A pair of titanium links drives each finger of a hand exoskeleton, and their eyes must not wear on the pivots. Please design the bearing that goes in the eye.

The link is 2.66 mm thick and its end is 6 mm round; we will bore the eye to suit you, but keep at least 0.8 mm of metal round it. The pivot is a stainless shoulder, 2.97 mm in diameter, centred in the eye. A hub on one side and a 4.5 mm screw head on the other stand 3 mm apart, and the link moves between them.

One eye carries up to 130 N while it swings back and forth slowly. It can be greased at assembly. With eight in each device, we use 160 a year.

Titanium tends to gall on stainless steel, so the eye gets a sleeve of another metal. Phosphor bronze can be turned with a thin wall and runs well with grease.

The outside is 4.02 mm, for a reamed seat of 4 mm. That leaves 1 mm of titanium round it. The bore is 3 mm, so the wall is about 0.5 mm. Pressing closes a wall this thin slightly, so the bore is reamed again in place, to run with 0.03 mm of play on the pivot.

The sleeve is as long as the link is thick, 2.66 mm. The pressure is 130 / (3 x 2.66) = 16 MPa. It needs no flange: hub and screw head cover both ends, and a flange would use up the 0.34 mm of side play. A taper 0.2 mm long at one end starts it in the seat.

The model, in CadQuery:

```python
"""Arch bush."""

import cadquery as cq

HINGE_D = 3
PRESS = 0.02
ARCH_SEAT_D = 4
BUSH_LEAD_IN = 0.2
PLATE_LINK_T = 2.66


def turned(*profile):
    """Revolves corners (x, diameter) about the x axis."""
    return (
        cq.Workplane("XY")
        .polyline([(x, d / 2) for x, d in profile])
        .close()
        .revolve(360, (0, 0, 0), (1, 0, 0))
    )


bore = HINGE_D
seat_d = ARCH_SEAT_D

d = seat_d + PRESS
bush = turned(
    (0, bore), (PLATE_LINK_T, bore), (PLATE_LINK_T, d - BUSH_LEAD_IN), (PLATE_LINK_T - BUSH_LEAD_IN, d), (0, d)
)

result = bush
```
